Under the rear of a drone's tank hangs a small pump that stubble and careless hands can knock. It needs a guard at its sides and behind it, held by the pump's own mounting. Datum: the centre of that mounting on the tank's underside, y toward the rear, depths downward.

- Four M4 inserts at x = ±31, y = ±18, standing 0.8 mm proud; each may stray by 0.7 mm.
- The pump's feet are screwed over the guard into the same inserts.
- Pump motor: 46 mm across, axis 30 mm down, from y = -25 to 30. The pump's head, 54 mm wide, continues forward to y = -88. Hoses 10 mm across leave the head sideways at y = -55, 42 mm down. A thin lead leaves the motor sideways at y = 15, 30 mm down.
- Keep within 55 mm of the centre line, as a hose runs beyond.
- The pump weighs 325 g; a hard landing makes that 24 N.
- Leaks and rinsing wet it. 300 a year.

For 300 a year a folded sheet needs no tooling. I use 1.5 mm 5052-H32, which bends without cracking: laser cut, three folds, then powder coat against leaks.

The base lies between the tank and the pump's feet. Its four holes are 5.5 mm, so the M4 screws can follow inserts that stray by 0.7. A 40 × 70 mm window in the base saves about 11 g.

Two cheeks stand 88 mm apart over their outsides, well clear of the motor. They are 55 mm deep, as the motor hangs 53 mm down: cheeks of 24 mm would end above its axis and leave its lower 28 mm open to a sideways knock. They run from y = -84, the base's front edge, to 30, where the motor ends. Cheeks from y = -48 to 4 would clear the hoses, but would bare the motor's rear 26 mm and the head forward of y = -48. So each cheek has a notch for its hose instead, from y = -65 to -45, with its top 32 mm down, which leaves 5 mm round the hose. A second notch, 10 mm wide at y = 15, with its top 20 mm down, lets the motor's lead straight out. Both are open at the bottom, so the pump goes in from below with its lead on. The back is 76 mm wide and also 55 mm deep, as 38 mm would leave the motor's lowest 14 mm open from behind. It stands at y = 42, which leaves about 10 mm behind the motor. Each cheek has three 13 × 7 mm slots, and the back has two 4.5 mm holes.

The guard is a compromise: it has no floor, so the pump's lowest part stays exposed to a knock from below, and the foremost 4 mm of the head stand out in front of the cheeks. A single stalk can still poke in through a notch. The deep walls also bring the guard to about 88 g, some 40 g more than the small ones would.

CAD program (build123d, mm):

```python
"""Pump bracket. Its base lies on z = 0, toward the tank; two slotted cheeks and a back guard rise along z.

As mounted, z points down. The centre of the mounting, the brief's datum, is at y = 30 here.
"""

from build123d import *

SIDES = (1, -1)
M4_CLEAR = 4.5
four = lambda x, y: [(x, y), (x, -y), (-x, -y), (-x, y)]
TANK_CLEAR = 5.5  # the moulded-in inserts stray by up to 0.7, so what is screwed to them has wide holes
PUMP_FEET = [(x, 30 + y) for x, y in four(31, 18)]
CRADLE_T, CRADLE_W, CRADLE_YS, CRADLE_SIDE, CRADLE_SIDE_YS, CRADLE_BACK, CRADLE_SLOTS = 1.5, 88, (-54, 72), 55, (-54, 60), 55, (-8, 8, 24)
CRADLE_BACK_W, CRADLE_BACK_HOLE, CRADLE_SLOT, CRADLE_SLOT_Z = 76, (31, 31), (13, 7), 15
CRADLE_NOTCHES = [(-25, 20, 31.2), (45, 10, 19.2)]  # y, width and closed end, for the hoses and the motor's lead; the base lies 0.8 under the tank
FORWARD = Rot(90, 0, 0)  # turns +z to -y

t, half, back = CRADLE_T, CRADLE_W / 2, CRADLE_YS[1]

def wall(high):
    with BuildSketch() as s:
        Rectangle(6 * t, high, align=(Align.MAX, Align.MIN))
        fillet(s.vertices().group_by(Axis.X)[-1].sort_by(Axis.Y)[0], 2 * t)
        with Locations((-t, t)):
            RectangleRounded(10 * t, 2 * high, t, align=(Align.MAX, Align.MIN), mode=Mode.SUBTRACT)
    return s.sketch

with BuildPart() as p:
    with BuildSketch():
        with Locations((0, CRADLE_YS[0])):
            RectangleRounded(CRADLE_W - 6 * t, back - 3 * t - CRADLE_YS[0], 3, align=(Align.CENTER, Align.MIN))
        with Locations((0, -8)):
            RectangleRounded(40, 70, 8, mode=Mode.SUBTRACT)
        with Locations(*PUMP_FEET):
            Circle(TANK_CLEAR / 2, mode=Mode.SUBTRACT)
    extrude(amount=t)
    for side in SIDES:
        extrude(Plane((side * half, sum(CRADLE_SIDE_YS) / 2, 0), x_dir=(side, 0, 0), z_dir=(0, -side, 0)) * wall(CRADLE_SIDE), (CRADLE_SIDE_YS[1] - CRADLE_SIDE_YS[0]) / 2, both=True)
    extrude(Plane.YZ * Pos(back, 0) * wall(CRADLE_BACK), CRADLE_BACK_W / 2, both=True)
    with BuildSketch(Plane.YZ):
        with Locations(*[(y, CRADLE_SLOT_Z) for y in CRADLE_SLOTS]):
            SlotOverall(*CRADLE_SLOT, rotation=90)
        for y, width, top in CRADLE_NOTCHES:
            with Locations((y, CRADLE_SIDE)):
                RectangleRounded(width, 2 * (CRADLE_SIDE - top), 3)
    extrude(amount=CRADLE_W, both=True, mode=Mode.SUBTRACT)
    with Locations(*[Pos(s * CRADLE_BACK_HOLE[0], back, CRADLE_BACK_HOLE[1]) * FORWARD for s in SIDES]):
        Cylinder(M4_CLEAR / 2, 4 * t, mode=Mode.SUBTRACT)

result = p.part
```
